- Upper half of a mapping drone's body. Datum: body axis, x right, y forward, z up, in mm.
- Joins the lower half for good at z = 0. Half width and height: 92 and 51 at y = 335, 95 and 56 at 250, 95 and 60 at 140, 92 and 60 at 0, 82 and 53 at -230, 49 and 34 at -470. Body ends at y = -563, open for a 46 mm motor.
- Three removable covers seal at z = 21, ahead of y = 143 and from -182 to -492. M3 screws at (±76, 373), (±26, 481), (±81, 152), (±78, 351), (±37, -441), (±65, -191).
- Wing above: chord plane z = 31, edges at y = 122 and -160. Bosses, 13 across, pass down at (±63, 72) and (±63, -103).
- Must pass: camera 127 × 72, with a viewfinder up to 44 wide that reaches 24 further forward; battery 104 × 200, with connectors and a switch post standing beside it, out to x = ±76 between y = 222 and 333; boards 90 × 66 and 84 × 92.
- An inner frame carries the main loads. Under the wing its roof reaches z = 20, within x = ±56 and from y = -116.5 to 84.5.
- Sun, showers, -20 to 40 °C; 120 a year.

This is a large, thin cover that carries little load, so I form it from ASA sheet, which stands sunlight. At 120 a year a hollow forming tool pays where an injection tool wouldn't. The sides lean in by 2° to release, and the wall is 1 mm.

One level deck at z = 21 seats all three covers, so their seals are flat. Under the wing the shell rises and follows the wing's underside with a 0.5 mm gap. At its lowest the shell's inside would come down to z = 19.5, and the frame's roof reaches 20, so an opening there clears the roof and the bosses.

The openings are routed after forming. The battery opening is 158 × 205 mm, which passes the pack and what stands beside it. Its corners have a 24 mm radius because the cover's screws sit there: with square corners, the 5 mm holes at x = 81 would break into the edge at x = 79.

Sheet this thin holds no thread, so the holes take M3 rivet nuts. The rim stops 0.09 mm short of the parting plane, for glue.

The part in CadQuery (millimetres):

```python
"""Pod upper shell."""

import math
import cadquery as cq

POD_Z = 255  # the pod's axis over the floor; the part itself is drawn from that axis
WING_Z = POD_Z + 31
SEAM = 0.09  # each half shell stops this far short of its parting plane: the bond line
POD_WALL = 1.0
POD_END, NOSE_DOME = -563, 190
POD_ROWS = [  # y, half width, height, depth, fullness above and below
    (548, 90, 48, 82, 2.7, 2.4), (335, 92, 51, 84, 3.0, 2.5), (250, 95, 56, 89, 3.2, 2.6), (140, 95, 60, 91, 3.2, 2.7),
    (0, 92, 60, 91, 2.6, 2.8), (-120, 87, 58, 88, 2.2, 2.8), (-230, 82, 53, 82, 2.3, 2.8), (-330, 74, 47, 73, 2.4, 2.6),
    (-410, 63, 40, 61, 2.4, 2.4), (-470, 49, 34, 46, 2.2, 2.2), (-520, 35, 30, 33, 2, 2), (-575, 25, 25, 25, 2, 2),
]
DECK = 21  # the ledge that the hatches lie on
HUMP_FRONT = 143
HUMP_REAR = -182
DECK_END = -492
CAMBER, THICKNESS, EDGE_HALF = 0.03, 0.12, 0.5  # NACA 3412 with a 1 mm trailing edge
WING_LE, WING_TE = 122, -160
HATCHES = {  # half outline of the opening, its corner radius, screws
    "nose": ([(67, 365), (67, 446), (26, 471)], 4, [(76, 373), (26, 481)]),
    "battery": ([(79, 149), (79, 354)], 24, [(81, 152), (78, 351)]),
    "avionics": ([(16, -485), (50, -363), (61, -190)], 16, [(37, -441), (65, -191)]),
}
WING_OPENING = [(70, -128), (78, 100)]
RIVET_NUT = (5, 8, 8.5)  # M3: shank, head, length; the head sets the gasket's squeeze


def ring(y, half, above, power, slope):
    """The upper half of a section across Y: widest at its foot, a little below z = 0, leaning in from there by the draft."""
    mid = -0.3
    high = above - mid
    lean = min(slope * high, 0.6 * half)
    turns = [k * math.pi / 400 for k in range(401)]
    rise = [abs(math.sin(t)) ** (2 / power) if 0 < k < 400 else 0 for k, t in enumerate(turns)]
    fine = [
        cq.Vector((half - lean * r) * math.copysign(abs(math.cos(t)) ** (2 / power), math.cos(t)), y, mid + high * r)
        for t, r in zip(turns, rise)
    ]
    run = [0.0]
    for a, b in zip(fine, fine[1:]):
        run.append(run[-1] + (b - a).Length)
    points = [fine[0]]
    for k in range(1, 12):
        s = run[-1] * k / 12
        i = max(j for j, r in enumerate(run) if r <= s)
        points.append(fine[i] + (fine[i + 1] - fine[i]) * ((s - run[i]) / (run[i + 1] - run[i])))
    points.append(fine[-1])
    ways = [cq.Vector(-lean, 0, way * high).normalized() * (run[-1] / 12) for way in (1, -1)]
    arch = cq.Edge.makeSpline(points, tangents=ways, parameters=list(range(13)), scale=False)
    foot = cq.Edge.makeLine(cq.Vector(-half, y, mid), cq.Vector(half, y, mid))
    return cq.Wire.assembleEdges([arch, foot])


def evened(rows, count):
    """Rows at even steps, on curves that pass through the given ones without overshoot."""
    steps = [math.hypot(b[0] - a[0], max(abs(v - u) for u, v in zip(a[1:4], b[1:4]))) for a, b in zip(rows, rows[1:])]
    rates = [[(v - u) / h for u, v in zip(a, b)] for a, b, h in zip(rows, rows[1:], steps)]
    slopes = [rates[0], *([2 * p * q / (p + q) if p * q > 0 else 0 for p, q in zip(a, b)] for a, b in zip(rates, rates[1:])), rates[-1]]
    out = []
    for i in range(count):
        s, k = i * sum(steps) / (count - 1), 0
        while k < len(steps) - 1 and s > steps[k]:
            s, k = s - steps[k], k + 1
        t, h = s / steps[k], steps[k]
        out.append([
            (1 + 2 * t) * (1 - t) ** 2 * a + t * (1 - t) ** 2 * h * p + t * t * (3 - 2 * t) * b + t * t * (t - 1) * h * q
            for a, b, p, q in zip(rows[k], rows[k + 1], slopes[k], slopes[k + 1])
        ])
    return out


def streamline(rows, wall, dome, count=40):
    """The upper half of a smooth body along y through rows from front to back, its front rounded over dome; with wall, the room inside it."""
    if wall:
        near = [(rows[max(k - 1, 0)], rows[min(k + 1, len(rows) - 1)]) for k in range(len(rows))]
        rows = [
            (r[0], *(r[i] - wall * math.hypot(1, (b[i] - a[i]) / (b[0] - a[0])) for i in (1, 2, 3)), *r[4:])
            for r, (a, b) in zip(rows, near)
        ]
        rows[0], rows[-1] = (rows[0][0] - wall, *rows[0][1:]), (rows[-1][0] - 0.5, *rows[-1][1:])
    y, *sizes, upper, lower = rows[0]
    rows = [
        (y - (dome - wall) * (1 - math.sqrt(1 - f * f)), *(f * s for s in sizes), upper, lower)
        for f in (0.08, 0.2, 0.3, 0.4, 0.5, 0.6, 0.7, 0.8, 0.87, 0.93, 0.97, 0.99, 1)
    ] + rows[1:]
    slope = math.tan(math.radians(2))
    return cq.Solid.makeLoft([ring(y, half, above, upper, slope) for y, half, above, _, upper, _ in evened(rows, count)])


def foil_point(s, chord, thickness, camber, inset=0.0):
    """A point of a NACA four-digit section, from its leading edge: s runs from -1 (trailing edge, below) to 1 (above)."""

    def at(s):
        u = s * s
        mean = camber * ((0.8 * u - u * u) / 0.16 if u < 0.4 else (0.2 + 0.8 * u - u * u) / 0.36)
        half = 5 * thickness * (0.2969 * s + math.copysign(u, s) * (-0.126 - 0.3516 * u + 0.2843 * u**2 - 0.1036 * u**3))
        return cq.Vector(0, -chord * u, chord * (mean + half) + EDGE_HALF * s * u)

    way = (at(s + 1e-4) - at(s - 1e-4)).normalized()
    return at(s) + cq.Vector(0, -way.z, way.y) * inset


def pod_body(wall=0.0):
    return cq.Workplane(obj=streamline(POD_ROWS, wall, NOSE_DOME))


def both_sides(points):
    """A half outline, x > 0, and its mirror image."""
    return [*points, *((-x, y) for x, y in points[::-1])]


def deck_recess(wall=0.0):
    """All that the upper shell leaves free for the hatches and the wing."""
    seat, low = WING_Z - POD_Z - 0.3 - wall, DECK - wall
    under = [
        cq.Vector(0, WING_LE, WING_Z - POD_Z) + foil_point(-k / 12, WING_LE - WING_TE, THICKNESS, CAMBER, -0.5 - wall)
        for k in range(1, 13)
    ]
    saddle = [(WING_LE + 1.2 + wall, seat), *((p.y, p.z) for p in under)]
    return (
        cq.Workplane("YZ")
        .spline(saddle)
        .polyline(
            [
                (WING_TE - 4, seat), (HUMP_REAR + 0.8 + wall, seat), (HUMP_REAR + wall, low), (DECK_END - wall, low), (DECK_END - 2 - wall, 80),
                (600, 80), (600, low), (HUMP_FRONT - wall, low), (HUMP_FRONT - 0.8 - wall, seat),
            ],
            includeCurrent=True,
        )
        .close()
        .extrude(120, both=True)
        .edges(cq.selectors.BoxSelector((-1, -500, low - 0.01), (1, 500, low + 0.01)))
        .fillet(0.8 + wall)
    )


def opening(points, radius):
    return (
        cq.Workplane("XY", origin=(0, 0, DECK - 4))
        .polyline(both_sides(points))
        .close()
        .extrude(30)
        .edges("|Z")
        .fillet(radius)
    )


HATCH_SPOTS = [spot for *_, screws in HATCHES.values() for spot in both_sides(screws)]

upper_half = cq.Workplane("XY", origin=(0, POD_END, SEAM)).box(240, 600 - POD_END, 90 - SEAM, centered=(True, False, False))
shell = (
    pod_body()
    .cut(deck_recess())
    .intersect(upper_half)
    .cut(pod_body(POD_WALL).cut(deck_recess(POD_WALL)))
)

shell = shell.cut(opening(WING_OPENING, 10))
for outline, radius, _ in HATCHES.values():
    shell = shell.cut(opening(outline, radius))

shell = shell.cut(
    cq.Workplane("XY", origin=(0, 0, DECK - 2))
    .pushPoints(HATCH_SPOTS)
    .circle(RIVET_NUT[0] / 2)
    .extrude(4)
)

result = shell
```
